Datum: X from the belt's middle, Y from halfway between the posts, Z from the frame flange's top.

- Carries a person who steps off a moving treadmill belt to the left side.
- Rests on a flange from X 340 to 440, Y −695 to 760, with M6 threads at X 405, Y −640, −400, −140, 140, 420 and 735.
- Must bridge inward over the moving slats. Their ends reach X 322 and pass 5 mm below the flange's top; the walking surface ends at X 275, 5 mm above it. At Y 672, where the slats tip over the rear wheel, their corners rise to 1.7 mm below the flange's top.
- Two posts, 63.5 mm in diameter, rise at X 380, Y ±585.
- A plastic cover lies flat on top. Its M8 screws pass into the flange at X 390, Y −495, 0, 280 and 700; two more M8 screws end in this part at X 318, Y ±585.
- Load: 1,600 N on one foot, anywhere.
- Damp cleaning. 40 a year.

The hard case is a foot on the inner edge, 60 mm inside the flange's support. Over a 260 mm foot length, 5 mm plate sees 1,600 × 60 / 1,083 = 89 MPa. Its screws hold it down 65 mm outside that support, so in stainless steel 304 the edge sags 1,600 × 60² × 125 / (3 × 193,000 × 2,708) = 0.5 mm. On the straight run the slats pass 5 mm below, so it stays clear. At 3 mm the stress would be 246 MPa, past the steel's yield point of about 205 MPa, and the sag 2.1 mm.

Over the rear wheel, at Y 672, the slats' corners come within 1.7 mm, and the frame gives too. The screws pull its 5 mm steel flange up with 1,600 × 60 / 65 = 1,477 N, 72 mm out from the web, and lift it 1,477 × 72³ / (3 × 210,000 × 2,708) = 0.3 mm, which lowers the edge about as much. The web, free for 41 mm above the bearing's nut plate, leans and lowers the edge by another 1,600 × 52² × 41 / (210,000 × 2,708) = 0.3 mm. That leaves 0.6 mm. Aluminium 6061-T6 would sag 1.3 mm, 1.9 mm with the frame's give, and touch the slats.

Stainless steel 304 was chosen because it is stiff enough over the wheel and needs no paint against damp cleaning. The rail weighs 7.6 kg; in aluminium it would weigh 2.6 kg. The outline, X 280 to 420 and Y −660 to 755, is cut from plate; 40 a year need no tool. Its inner edge leaves 5 mm to the walking surface, and its top comes level with it.

Six countersunk M6 screws sit flush near the outer edge, where they best resist the plate's tipping and let the cover lie flat. The post holes are 65 mm, the cover's screws pass through 9 mm holes, and two M8 threads hold the cover's inlays.

CAD program (build123d, mm):

```python
"""Left foot rail, of stainless steel 304: aluminium would sag onto the slats over the rear wheel."""

from functools import cache
from math import radians, sin, tan
from build123d import *

Z = Vector(0, 0, 1)
LEFT, RIGHT = 1, -1
SIDES = {LEFT: "left", RIGHT: "right"}
CLEAR = {3: 3.4, 4: 4.5, 5: 5.5, 6: 6.6, 8: 9, 10: 11, 12: 13.5, 16: 17.5}
FOOT_RAIL_XS, FOOT_RAIL_YS, FOOT_RAIL_T = (280, 420), (-660, 755), 5  # bears the side step over the slats' ends
FOOT_RAIL_SCREWS = [(405, y) for y in (-640, -400, -140, 140, 420, 735)]
COVER_SLOT, INLAY_SCREW_X = 65, 318  # the cover is drawn off sideways, past the posts
COVER_SCREWS = [(390, y) for y in (-495, 0, 280, 700)]
POST_X = 380
POST_Y = 585


def at(point, up=Z, along=None):
    """The place whose Z points along up, and whose X along along."""
    return Location(Plane(tuple(point), x_dir=along, z_dir=up))


def boss(d, length, points=((0, 0, 0),), way=Z, mode=Mode.ADD):
    with Locations(*[at(Vector(p), way) for p in points]):
        Cylinder(d / 2, length, align=(Align.CENTER, Align.CENTER, Align.MIN), mode=mode)


def drill(d, depth, points=((0, 0, 0),), way=Z):
    boss(d, depth, points, way, Mode.SUBTRACT)


def countersink(d, depth, points, way):
    """Seats for ISO 10642 heads."""
    drill(CLEAR[d], depth, points, way)
    with Locations(*[at(Vector(p), way) for p in points]):
        Cone(1.125 * d, d / 2, 0.625 * d, align=(Align.CENTER, Align.CENTER, Align.MIN), mode=Mode.SUBTRACT)


def outline(points, plane=Plane.XY):
    """A closed sketch through corners (x, y) or (x, y, radius)."""
    arcs = []
    for before, corner, after in zip(points[-1:] + points[:-1], points, points[1:] + points[:1]):
        p, r = Vector(corner[:2]), corner[2] if len(corner) > 2 else 0
        a, b = (Vector(before[:2]) - p).normalized(), (Vector(after[:2]) - p).normalized()
        half = radians(a.get_angle(b)) / 2
        arcs.append((p + a * (r / tan(half)), p + (a + b).normalized() * (r / sin(half) - r), p + b * (r / tan(half))) if r else (p,))
    with BuildSketch(plane) as sketch:
        with BuildLine():
            for arc, following in zip(arcs, arcs[1:] + arcs[:1]):
                if len(arc) == 3:
                    ThreePointArc(*arc)
                if (following[0] - arc[-1]).length > 1e-4:
                    Line(arc[-1], following[0])
        make_face()
    return sketch.sketch


@cache
def make_left_foot_rail():
    """Lies on the frame's flange, under cover and step mat; its top is on Z = 0."""
    (inner, outer), (front, rear) = FOOT_RAIL_XS, FOOT_RAIL_YS
    with BuildPart() as rail:
        extrude(outline([(inner, front, 10), (outer, front, 10), (outer, rear, 10), (inner, rear, 10)]), -FOOT_RAIL_T)
        drill(COVER_SLOT, FOOT_RAIL_T, [(POST_X, s * POST_Y) for s in SIDES], -Z)
        drill(8, FOOT_RAIL_T, [(INLAY_SCREW_X, s * POST_Y) for s in SIDES], -Z)
        drill(CLEAR[8], FOOT_RAIL_T, COVER_SCREWS, -Z)
        countersink(6, FOOT_RAIL_T, FOOT_RAIL_SCREWS, -Z)
    return rail.part


result = make_left_foot_rail()
```
